A positioning stage has its wiring in open channels in the top of a round base. We need a lid for them, 150 a year, that comes off for service.

Datum: centre of the base's top face, x toward the connectors. The channels are a ring from radius 28 to 46 and three 8 mm channels from it that widen at radius 84 into bays, 18 mm wide, and run out to radius 109 at −8, 7 and 22°. A pocket 20 mm wide, from radius 58 to 91 at −0.5°, takes the earth screw. M3 threads stand at (−32, ±37.5), (42.5, ±25) and at radius 97 at −0.5 and 14.5°.

Three slide bodies, 30 mm wide, lie at −60, 60 and 180° with their inner ends at radius 50.5. A 2.5 mm lead leaves each inner end, 5 mm to the clockwise side of the centreline, seen from above, and drops into the ring. Moving rails pass over the lid 4.3 mm above the base. Light needs a 45 mm opening. The lid carries no load. Room air.

With rails passing 4.3 mm above the base, the lid must be thin and nothing may stand proud of it. I mill it from aluminium 6061-T6, 2.5 mm thick, which leaves 1.8 mm below the rails. The six M3 screws are countersunk.

The outline is a 124 mm disc over the ring, with a tongue over the three bays that stops at radius 108, 1 mm short of the connector flats. Three notches, 31 mm wide, go round the 30 mm slide bodies. Their inner corners have 4 mm round reliefs, so a cutter can make them and the square body ends still fit.

A 4 mm slot runs inward from each notch, 5 mm off the centreline, so the lead can drop into the ring without being pinched. The middle opening is 50 mm.

A thin lid that lies flat on the base gives fingers little hold, so an M2 thread at radius 55 takes a screw that jacks it off.

The model, in FreeCAD:

```python
"""Cover."""

from math import cos, radians, sin
import FreeCAD as App
import Part
from FreeCAD import Vector

OPENING = 50
EDGE = 0.5
LEG_ANGLES = (-60, 60, 180)
SEAT_FROM = 48
SOCKET_ANGLES = (-8, 22, 7)  # one socket for each leg
RIM_FLAT = 109
COVER_D, COVER_T, NOTCH_W, RELIEF_D, LEAD_SLOT_FROM = 124, 2.5, 31, 4, 40
COVER_HOLE = (55, 120)  # M2, to jack the cover off
TONGUE_ANGLE, TONGUE_SCREW_R = 21.5, 97  # each way from the middle socket
Z = Vector(0, 0, 1)
COVER_SCREWS = [Vector(x, s * y, 0) for x, y in ((-32, 37.5), (42.5, 25)) for s in (-1, 1)]
COVER_SCREWS += [
    App.Rotation(Z, (a + SOCKET_ANGLES[2]) / 2).multVec(Vector(TONGUE_SCREW_R, 0, 0)) for a in SOCKET_ANGLES[:2]
]
CLEAR = {1.6: 1.8, 2: 2.4, 2.5: 2.9, 3: 3.4, 6: 6.6}
SINK = {2: 4.5, 3: 6.7}
WIDTH = 30
LEAD_Y = -5
CORNER_R = 3.5


def polar(r, angle):
    return Vector(r * cos(radians(angle)), r * sin(radians(angle)), 0)


def cover_blank():
    tongue = Part.makeCylinder(RIM_FLAT - 1, COVER_T, Vector(), Z, 2 * TONGUE_ANGLE)
    tongue.rotate(Vector(), Z, SOCKET_ANGLES[2] - TONGUE_ANGLE)
    blank = Part.makeCylinder(COVER_D / 2, COVER_T).fuse(tongue).removeSplitter()
    corners = [e for e in blank.Edges if e.BoundBox.ZLength > COVER_T / 2]
    blank = blank.makeFillet(CORNER_R, corners)

    relief_r = RELIEF_D / 2
    notch = [Part.makeBox(WIDTH, NOTCH_W, COVER_T, Vector(SEAT_FROM, -NOTCH_W / 2, 0))]
    for s in (-1, 1):
        notch.append(Part.makeCylinder(relief_r, COVER_T, Vector(SEAT_FROM + 0.5, s * (NOTCH_W - 2) / 2, 0)))
    # slot for the lead, open to the notch
    notch.append(Part.makeCylinder(relief_r, COVER_T, Vector(LEAD_SLOT_FROM, LEAD_Y, 0)))
    notch.append(
        Part.makeBox(
            2 * (SEAT_FROM - LEAD_SLOT_FROM), RELIEF_D, COVER_T, Vector(LEAD_SLOT_FROM, LEAD_Y - relief_r, 0)
        )
    )
    notch = notch[0].multiFuse(notch[1:]).removeSplitter()
    for angle in LEG_ANGLES:
        blank = blank.cut(notch.rotated(Vector(), Z, angle))
    return blank.removeSplitter()


cover = cover_blank().cut(Part.makeCylinder(OPENING / 2, COVER_T))
top_edges = [e for e in cover.Edges if e.BoundBox.ZMin > COVER_T - EDGE]
cover = cover.makeChamfer(EDGE, top_edges)

for p in COVER_SCREWS:
    cover = cover.cut(Part.makeCylinder(CLEAR[3] / 2, COVER_T, p))
    # 90 degree countersink
    cover = cover.cut(Part.makeCone(SINK[3] / 2, 0, SINK[3] / 2, p + Vector(0, 0, COVER_T), -Z))
cover = cover.cut(Part.makeCylinder(2 / 2, COVER_T, polar(*COVER_HOLE)))

result = cover.removeSplitter()
Part.show(result)
```
